Sixty covers a year are wanted for a small transformer and terminal strip on the side of a rail car, exposed to metal dust. The fixed part is a back plate 360 mm wide and 201 mm high with a roof 105 mm deep. Both carry a soft 6 × 4 mm gasket along their edges, to be squeezed by about 1.2 mm. Measured from the back's rear face and the roof's top, the transformer reaches 80 mm out and 120 mm down. Two side brackets stand with their outer faces 347 mm apart, each with screw holes 40 and 130 mm down, 15 mm out, for 4.8 mm tapping screws. The cover must come off forward for wiring. The transformer is fed with 380 V, so the cover needs an earth lead, with enough slack to take it off.

Back and roof already exist, so the cover needs only a front, two sides and a floor. I fold these from one laser-cut blank of 1.5 mm DC01 and weld the floor's two seams against dust.

It is 351 mm wide, and the roof overhangs the sides by 4.5 mm. At 350 mm the sides would be 347 mm apart inside, exactly what the brackets measure, so paint alone would make them bind. The extra millimetre gives 0.5 mm of play a side. The front stands 100 mm out, 5 mm behind the roof's edge, so dirt falling from above misses the gasket. The rear and upper edges stop 4.8 mm from the datum faces, which leaves the 4 mm gasket 2.8 mm thick.

Below 115 mm the front turns back into a sloping floor that meets the back plate at about 196 mm. It still clears the transformer's lower corner. Four 5.5 mm holes in the sides take the screws, so the cover pulls straight off forward.

The earth lead goes on an M6 weld stud, a bought part that the model leaves out. It is welded on inside the front, at mid-width and 40 mm down, with its contact face kept free of paint. The lead is 300 mm long, as the cover has to come about 75 mm forward before it clears the transformer and the stud's nut can be reached. Without it, a loose 380 V wire could make the cover live.

The model, in CadQuery:

```python
"""Transformer hood. Folded from one blank; the seams of its floor are welded shut and dressed, but drawn open.
The origin is at mid-width, level with the roof's top and on the back's rear face; y points up, z out toward the front."""

import math
import cadquery as cq

SHEET, SHEET_R, CORNER_GAP = 1.5, 1.5, 0.2
CASE_W, CASE_D, CASE_FRONT, CASE_SLOPE = 351, 100, 115, 50  # the width leaves 0.5 of play at each bracket
CHASSIS_T = 2
HOOD_GASKET_T = 4
HOOD_SQUEEZE = 1.2
TAB_FROM = -20
TAB_TO = -150
HOOD_SCREWS, HOOD_SCREW_Z = (TAB_FROM - 20, TAB_TO + 20), 15
CLEAR = {5: 5.5, 8: 9, 10: 11, 12: 13.5, 16: 17.5, 20: 22, 24: 26}
BOTH = (-1, 1)

BEND = SHEET_R + SHEET
HOOD_SCREW_PLACES = [(y, HOOD_SCREW_Z) for y in HOOD_SCREWS]
HOOD_BACK = CHASSIS_T + HOOD_GASKET_T - HOOD_SQUEEZE
HOOD_TOP = -HOOD_BACK
HOOD_FLOOR = (CASE_D - BEND + SHEET_R * math.cos(math.radians(CASE_SLOPE)) - HOOD_BACK) / math.sin(math.radians(CASE_SLOPE))  # length of the sloping floor


def fold(x, z, inside, thickness, quarter):
    """Section of a right-angle bend about (x, z), in the quarter that these two signs give."""
    i, j = quarter
    outside = inside + thickness
    diagonal = math.sqrt(0.5)
    return (
        cq.Workplane("XZ", origin=(x, HOOD_TOP, z))
        .moveTo(i * outside, 0)
        .threePointArc((i * outside * diagonal, j * outside * diagonal), (0, j * outside))
        .lineTo(0, j * inside)
        .threePointArc((i * inside * diagonal, j * inside * diagonal), (i * inside, 0))
        .close()
    )


def hood_side():
    """A side wall beyond its bend, as (y, z)."""
    knee = -CASE_FRONT - BEND * math.tan(math.radians(CASE_SLOPE / 2))
    drop = 1 / math.tan(math.radians(CASE_SLOPE))
    return [(HOOD_TOP, CASE_D - BEND), (knee - BEND * drop, CASE_D - BEND), (knee - (CASE_D - HOOD_BACK) * drop, HOOD_BACK), (HOOD_TOP, HOOD_BACK)]


flat = CASE_W / 2 - BEND
knee = (0, -CASE_FRONT, CASE_D - BEND)
slope = math.radians(CASE_SLOPE)

hood = cq.Workplane("XY", origin=(0, -CASE_FRONT, CASE_D - SHEET)).box(
    2 * flat, CASE_FRONT + HOOD_TOP, SHEET, centered=(True, False, False)
)
hood = hood.union(
    cq.Workplane("XZ", origin=knee)
    .moveTo(0, SHEET_R + SHEET / 2)
    .rect(2 * flat, SHEET)
    .revolve(CASE_SLOPE, (0, 0, 0), (1, 0, 0))
)
hood = hood.union(
    cq.Workplane(cq.Plane(origin=knee, xDir=(1, 0, 0), normal=(0, -math.sin(slope), math.cos(slope))))
    .workplane(offset=SHEET_R)
    .center(0, -HOOD_FLOOR)
    .box(CASE_W - 2 * (SHEET + CORNER_GAP), HOOD_FLOOR, SHEET, centered=(True, False, False))
)
for k in BOTH:
    hood = hood.union(fold(k * flat, CASE_D - BEND, SHEET_R, SHEET, (k, 1)).extrude(CASE_FRONT + HOOD_TOP))
    hood = hood.union(
        cq.Workplane("YZ", origin=(k * CASE_W / 2, 0, 0)).polyline(hood_side()).close().extrude(-k * SHEET)
    )
hood = hood.cut(
    cq.Workplane("YZ").pushPoints(HOOD_SCREW_PLACES).circle(CLEAR[5] / 2).extrude(CASE_W, both=True)
)

result = hood
```
